- Function: a cross bar under the sheet covers of a robot track. It can be held at one side only, since a drive arm travels past on the other.
- Datum: the bed's centre line and the floor.
- Support: a post with its top at 400, 45 x 50, centred 187 out on the far side, with two M10 threads at 175.5 and 198.5.
- Covers: underside at 425, reaching 334 to each side. Two covers meet over every second bar; each is held by M5 screws 175 either side of the centre line and 17.5 from the joint.
- Moving parts below reach 386.
- Load: 500 N at a cover's edge on the unsupported side.
- Must come off for access to the drive.
- Yearly need: 420.

Post and cover leave exactly 25 mm of height, so strength has to come from the width. I choose solid flat bar, 50 x 25. S355 keeps a reserve for someone who puts their full weight on the edge.

The worst section is at the inner post screw, where the counterbore and the cover threads lie side by side. There 500 N x 510 mm = 255 N m over about 2.65 cm³ gives 96 MPa. The free end sinks about 1.3 mm, and 14 mm are free above the moving parts.

A width of 50 also gives both covers a landing, with room for two rows of M5 threads 35 apart. The bar is 540 long, so it supports the sheet to within 64 of each edge.

The M10 heads must not lift the cover, so they sit in counterbores 11 deep. Sawing, drilling and tapping make the whole part. It is screwed on and not welded, because it has to come off when the drive does.

The part in CadQuery (millimetres):

```python
"""Cover bearer. x = 0 is the bed's centre line, and z = 0 is the bar's underside, 400 above the floor."""

import cadquery as cq

PITCH = {2.5: 0.45, 3: 0.5, 4: 0.7, 5: 0.8, 6: 1, 8: 1.25, 10: 1.5, 12: 1.75, 16: 2}
CLEAR = {3: 3.6, 4: 4.5, 5: 5.5, 6: 6.6, 8: 9, 10: 11, 12: 13.5, 16: 17.5}
SHEET_EDGE = 17.5
COVER_SCREW_X = 175
BEARER_L, BEARER_W, BEARER_T, BEARER_SINK = 540, 50, 25, 11
POST_X = 187
POST_SCREWS = (-11.5, 11.5)


def tapped(places, d, depth):
    """A blind thread at each current place, drilled three pitches deeper."""
    return places.cboreHole(round(d - PITCH[d], 1), d, depth, depth + 3 * PITCH[d])


bearer = (
    cq.Workplane("XY")
    .box(BEARER_L, BEARER_W, BEARER_T, centered=(True, True, False))
    .faces(">Z")
    .workplane(origin=(0, 0, BEARER_T))
    .pushPoints([(POST_X + x, 0) for x in POST_SCREWS])
    .cboreHole(CLEAR[10], 18, BEARER_SINK)
)
bearer = tapped(
    bearer.faces(">Z")
    .workplane(origin=(0, 0, BEARER_T))
    .rarray(2 * COVER_SCREW_X, 2 * SHEET_EDGE, 2, 2),
    5,
    10,
)

result = bearer
```
